When a rotor boom is bolted up under the wing, its electrical plug mates unseen. We need the seat that holds that plug on the boom's round tube and takes the push, and the pull when the boom comes off. Allow 80 N each way.

Datum: the tube's axis, with x along it, at the plug's centre. The carbon tube is 30 mm outside and 27 inside. Its top has a round-ended slot, 52 x 14 mm, for the leads. The plug's back, with its flange of 54 x 14 x 2 mm, must rest 21 mm above the axis. The flange has two holes, 46 mm apart along x, for 2.2 x 6.5 mm tapping screws. The leads leave downward behind a plug body 36 x 12 mm.

It lives inside a shell, out of the sun but warm. 300 pieces a year.

This is a small block with a flat top, a hollow underside and a key, so I print it solid in ASA, standing on the plug's seat. That gives the plug a flat face, and 300 a year don't pay for a mould.

The top is 60 x 22 mm, a little larger than the flange, and lies 21 mm above the axis. The underside is hollowed to 15.14 mm radius, which leaves 0.14 mm for glue on the tube. Mating presses the block onto the tube; unplugging pulls on the bond.

A key drops into the ends of the tube's slot, with the same 0.14 mm all round. It sets the plug's place along the tube and stops the saddle turning while the glue cures. Between the ends, a 39 x 14 mm window lets the leads straight down into the tube.

The screws bite in two 1.8 mm holes, 6.5 mm deep. They use 4.5 mm of that under the 2 mm flange.

The part in CadQuery (millimetres):

```python
"""Plug saddle. Bonded on the core tube and keyed into the ends of its slot; it takes the force that mates the boom plug."""

import cadquery as cq

SIDES = (1, -1)
GLUE = 0.14  # bond line
BOOM_Z = -38
CORE = (30, 27)
BOOM_PLUG_Z = -6
BOOM_PLUG = (36, 12, 11)
PLUG_SCREWS = 46
PLUG_SADDLE, PLUG_SLOT = (60, 22), (52, 14)
PLUG_SEAT = BOOM_PLUG_Z - BOOM_PLUG[2] - BOOM_Z  # over the boom's axis

PLUG_HOLES = [(way * PLUG_SCREWS / 2, 0) for way in SIDES]

radius = CORE[0] / 2
tube = cq.Workplane("YZ").circle(radius + GLUE).extrude(PLUG_SADDLE[0], both=True)
key = (
    cq.Workplane("XY", origin=(0, 0, PLUG_SEAT))
    .slot2D(*[size - 2 * GLUE for size in PLUG_SLOT])
    .extrude(radius - 2.5 - PLUG_SEAT)
)
saddle = (
    cq.Workplane("XY", origin=(0, 0, PLUG_SEAT))
    .rect(*PLUG_SADDLE)
    .extrude(radius - 4 - PLUG_SEAT)
    .edges("|Z")
    .fillet(3)
    .cut(tube)
    .union(key)
    .cut(cq.Workplane("XY").box(BOOM_PLUG[0] + 3, PLUG_SLOT[1], 100))
    .faces(">Z")
    .workplane(origin=(0, 0, PLUG_SEAT))
    .pushPoints(PLUG_HOLES)
    .hole(1.8, 6.5)
)

result = saddle
```
